The dust bin of a cleaning robot needs a hinged cover that seals, shows the dust and serves as the handle to lift the bin out.

Datum: bin rim, middle of its front edge; y rearward, z up.
- Bin: 166 x 90.8 mm outside, corners 8 mm, walls 2 mm. A gasket 3.1 wide and 2 thick lies on the rim, squeezed to 1.35.
- Hinges: axis at y 93.8, z 1.35; 2 mm pins in forks with 8 mm gaps at x ±67; opens 135 degrees.
- Catch on the bin: 26 wide, front face at y -1.1, underside at z -10.3. One thumb must open it.
- Filter: top edge at z -2.1, front face at y 72.7, with a pull tab 30 wide. The cover must hold it down and back.
- Room: up to z 4.7; ahead 8.2 mm over the middle 28 mm, otherwise 4; aside 0.8; behind 8 at the hinges.

Suction inside: 1,800 Pa. 60,000 a year.

I mould the cover in clear ABS, 2 mm thick. The suction helps to seal: 1,800 Pa on 0.015 m² press it down with 27 N. Without suction, the latch and hinges must squeeze the gasket, so a lip 9 mm deep stiffens the front and sides.

The latch is a tongue 24 mm wide, 1.3 mm thick and 11.7 mm long. Its barb catches by 0.7 mm. Closing strains the root by 1.5 x 1.3 x 0.7 / 11.7² = 1 %, which ABS bears. The tongue hangs from a bridge thickened to 2.9 mm, and a tab of 3.5 mm gives the thumb its hold.

Two wells, 44 x 18 mm and 12 mm deep, take finger and thumb, which grip the web between them to lift the bin. They sink inward because there is no height for a handle above.

Two ribs, one on each side of the filter's pull tab, end in a slope that wedges the filter back as the cover closes. The hinge knuckles are 7.5 mm wide, on thickened roots.

CAD program (build123d, mm):

```python
"""Bin cover, closed, in the robot's coordinates: the brief's datum lies at x 0, y -19.8, z 72.8; y rearward, z up."""

from functools import cache
from math import radians, sin
from build123d import *

SIDES = (1, -1)  # left, right
LOW_DRAFT = 0.6
SHUT_OFF = 3.5
THIN_FILLET = 0.7
FLOOR = 19.5
BIN_X, BIN_FRONT, BIN_REAR, BIN_Z, BIN_TOP, BIN_WALL, BIN_CORNER = 83, -19.8, 71, FLOOR, 72.8, 2, 8
KNUCKLE_R, BIN_HINGE_X, BIN_HINGE_Y, BIN_PIN_D, BIN_PIN_L, BIN_LUG_W, BIN_OPEN = 2.5, 67, BIN_REAR + 3, 2, 16, 4, 135
BIN_CATCH = 62.5
HOOK_Y = BIN_FRONT - 1.35
HOOK_W = 24
HOOK_T = 1.3
BARB = 0.7
THUMB_TAB = 3.5
BAY_PLAY = 4
FILTER_L = 92
FILTER_H = 49
FILTER_FRONT = 52.85
FILTER_TAB_W = 30
RIM_GASKET_SET = 1.35


def rect(w, h, r=0, at=(0, 0), turn=0):
    with BuildSketch() as s:
        with Locations(at):
            RectangleRounded(w, h, r, rotation=turn) if r else Rectangle(w, h, rotation=turn)
    return s.sketch


def span(x0, x1, y0, y1, r=0):
    return rect(abs(x1 - x0), abs(y1 - y0), r, ((x0 + x1) / 2, (y0 + y1) / 2))


def discs(d, *places):
    with BuildSketch() as s:
        with Locations(*(places or [(0, 0)])):
            Circle(d / 2)
    return s.sketch


def slot(length, width, at=(0, 0), turn=0):
    with BuildSketch() as s:
        with Locations(at):
            SlotOverall(length, width, rotation=turn)
    return s.sketch


def outline(*points):
    """A closed outline; a third number makes the side that ends there an arc of that radius, a second point a blend across that corner."""
    with BuildSketch() as s:
        with BuildLine():
            for a, b in zip(points, points[1:] + points[:1]):
                if len(b) == 4:
                    Bezier(a[:2], b[2:], b[:2])
                elif len(b) == 3:
                    RadiusArc(a[:2], b[:2], b[2])
                else:
                    Line(a[:2], b)
        make_face()
    face = s.sketch.face()
    return Sketch([face if face.normal_at().Z > 0 else -face])


def grown(sketch, by):
    with BuildSketch() as s:
        add(sketch)
        offset(amount=by)
    return s.sketch


def rounded(sketch, r, where=lambda v: True):
    with BuildSketch() as s:
        add(sketch)
        fillet([v for v in s.vertices() if where(v)], r)
    return s.sketch


def both(sketch):
    """A sketch and its twin on the robot's other side."""
    with BuildSketch() as s:
        add(sketch)
        mirror(about=Plane.YZ)
    return s.sketch


def prism(sketch, z0, z1, draft=0, on=Plane.XY):
    """The sketch at z0, drawn to z1 and narrowing by the draft on the way."""
    solids = []
    for face in sketch.faces():
        solid = Solid.extrude(face.moved(Pos(0, 0, z0)), (0, 0, z1 - z0))
        if draft:
            walls = [f for f in solid.faces() if abs(f.normal_at().Z) < 0.01]
            solid = solid.draft(walls, Plane((0, 0, z0), z_dir=(0, 0, z1 - z0)), draft)
        solids.append(solid.moved(on.location))
    return Part(solids) if len(solids) > 1 else solids[0]


def pad(sketch, z0, z1, draft=0, on=Plane.XY):
    add(prism(sketch, z0, z1, draft, on))


def pocket(sketch, z0, z1, draft=0, on=Plane.XY):
    add(prism(sketch, z0, z1, draft, on), mode=Mode.SUBTRACT)


def eased(room, r, where):
    """A room or a wall with those of its edges rounded whose middle passes the test."""
    solid = room.solid()
    return solid.fillet(r, [edge for edge in solid.edges() if where(edge.position_at(0.5))])


def at_level(*levels):
    return lambda at: any(abs(at.Z - z) < 0.01 for z in levels)


def hollow(sketch, z0, z1, draft, r):
    """Pockets whose floors, at z1, meet their walls in a radius."""
    add([eased(room, r, at_level(z1)) for room in prism(sketch, z0, z1, draft).solids()], mode=Mode.SUBTRACT)


def inside_corners(part, where):
    """The edges along which two faces meet in a notch, if their middle passes the test."""
    faces = {}
    for face in part.faces():
        for edge in face.edges():
            faces.setdefault(edge, []).append(face)
    corners = []
    for edge, pair in faces.items():
        at = edge.position_at(0.5)
        if len(pair) == 2 and where(at):
            a, b = (face.normal_at(at) for face in pair)
            if a.dot(b) < 0.7 and pair[0].distance_to(at + (b - a * a.dot(b)).normalized() * 0.05) < 0.02:
                corners.append(edge)
    return corners


def bin_plan(grow=0):
    return span(-BIN_X - grow, BIN_X + grow, BIN_FRONT - grow, BIN_REAR + grow, BIN_CORNER + grow)


ACROSS = Plane.YZ  # sketches in (y, z), drawn along x
BIN_COVER_Z = BIN_TOP + RIM_GASKET_SET  # also the level of its hinge
FILTER_Z = BIN_Z + BIN_WALL + FILTER_H / 2 + 0.2


def bin_pins(d):
    """The bores of the cover's two hinges, from the sides."""
    return [prism(discs(d, (BIN_HINGE_Y, BIN_COVER_Z)), s * (BIN_HINGE_X - BIN_PIN_L / 2), s * (BIN_X + 30), on=ACROSS) for s in SIDES]


BARB_Y, BARB_Z, THUMB_Y = HOOK_Y + BARB + 0.25, BIN_CATCH - 0.05, HOOK_Y - HOOK_T - THUMB_TAB


def latch_flanks():
    """What lies between the flanks of the latch, which tapers downward."""
    return prism(rect(HOOK_W, 20, 0, (0, HOOK_Y)), BIN_COVER_Z, BARB_Z - 4, SHUT_OFF)


def thumb_latch():
    """The latch's section: it hangs from the cover, its square barb lies under the catch, and a thumb frees it by its tab with 10 N."""
    back = HOOK_Y - HOOK_T
    section = outline((HOOK_Y, BIN_COVER_Z), (HOOK_Y + 0.11, BARB_Z), (BARB_Y, BARB_Z), (BARB_Y, BARB_Z - 0.5), (HOOK_Y - 0.3, BARB_Z - 3), (THUMB_Y, BARB_Z - 3),
                      (THUMB_Y, BARB_Z - 1.5), (back - 0.12, BARB_Z - 1.4), (back, BIN_COVER_Z - THIN_FILLET), (back - THIN_FILLET, BIN_COVER_Z, back, BIN_COVER_Z))
    return rounded(section, THIN_FILLET, lambda v: abs(v.X - back) < 0.2 and v.Y < BARB_Z)


@cache
def make_bin_cover():
    top = BIN_COVER_Z + BIN_WALL
    root = top + 0.9
    with BuildPart() as p:
        pad(bin_plan(0.3), BIN_COVER_Z, top)
        # lip, deep at the front and the sides so that the one latch presses the whole gasket
        lip = bin_plan(-BIN_WALL - 1.8) - bin_plan(-BIN_WALL - 3.3)
        pad(lip, BIN_COVER_Z, BIN_COVER_Z - 9, LOW_DRAFT)
        pocket(outline((FILTER_FRONT - 10, BIN_COVER_Z - 9), (BIN_REAR, BIN_COVER_Z - 9), (BIN_REAR, BIN_COVER_Z - 2.6), (FILTER_FRONT + 6, BIN_COVER_Z - 2.6)), -BIN_X, BIN_X, on=ACROSS)
        # ribs that hold the filter down and wedge it onto its gasket
        y, z = FILTER_FRONT, FILTER_Z + FILTER_H / 2 + 0.1
        wedge = outline((y - 1.9, BIN_COVER_Z), (y - 1.8, z - 4), (y - 0.8, z - 4), (y - 0.03, z - 1.5), (y, z), (y + 0.9, z), (y + 1, BIN_COVER_Z))
        for s in SIDES:
            pad(wedge, s * (FILTER_TAB_W / 2 + 3), s * (FILTER_L / 2 - 4), on=ACROSS)
        # finger wells
        wells = both(slot(44, 18, (26, 18), 90))
        add([eased(well, 1.5 * BIN_WALL, at_level(top - 12 - BIN_WALL)) for well in prism(grown(wells, BIN_WALL), BIN_COVER_Z, top - 12 - BIN_WALL, 3).solids()])
        fillet(inside_corners(p.part, at_level(BIN_COVER_Z)), THIN_FILLET)
        hollow(wells, top, top - 12, 3, BIN_WALL / 2)
        # latch, under a window for the mould; it hangs on a wide, thickened bridge, so that it bends and doesn't twist its root
        cheeks = span(-HOOK_W / 2 - 5, HOOK_W / 2 + 5, BIN_FRONT + 6, BIN_FRONT - BAY_PLAY + 1)
        pad(rounded(cheeks + span(-HOOK_W / 2 - 1, HOOK_W / 2 + 1, BIN_FRONT, THUMB_Y), 1), BIN_COVER_Z, root)
        add(prism(thumb_latch(), -HOOK_W, HOOK_W, on=ACROSS) & latch_flanks())
        pocket(span(-HOOK_W / 2 - 0.6, HOOK_W / 2 + 0.6, HOOK_Y, BIN_FRONT + 0.35, 0.6), BIN_COVER_Z, root)
        # knuckles on thickened roots, whose heels meet the bin's wall when it is wide open
        half, heel = BIN_PIN_L / 2 - BIN_LUG_W - 0.25, (BIN_HINGE_Y - BIN_REAR) / sin(radians(BIN_OPEN - 90))
        knuckle = discs(2 * KNUCKLE_R, (BIN_HINGE_Y, BIN_COVER_Z)) + span(BIN_REAR, BIN_HINGE_Y + heel, BIN_COVER_Z, root)
        pad(both(span(BIN_HINGE_X - 10, BIN_HINGE_X + 8, BIN_REAR - 18, BIN_REAR + 0.3, 1)), top, root)
        for s in SIDES:
            pad(knuckle, s * BIN_HINGE_X - half, s * BIN_HINGE_X + half, on=ACROSS)
        add(bin_pins(BIN_PIN_D + 0.2), mode=Mode.SUBTRACT)
    return p.part


result = make_bin_cover()
```
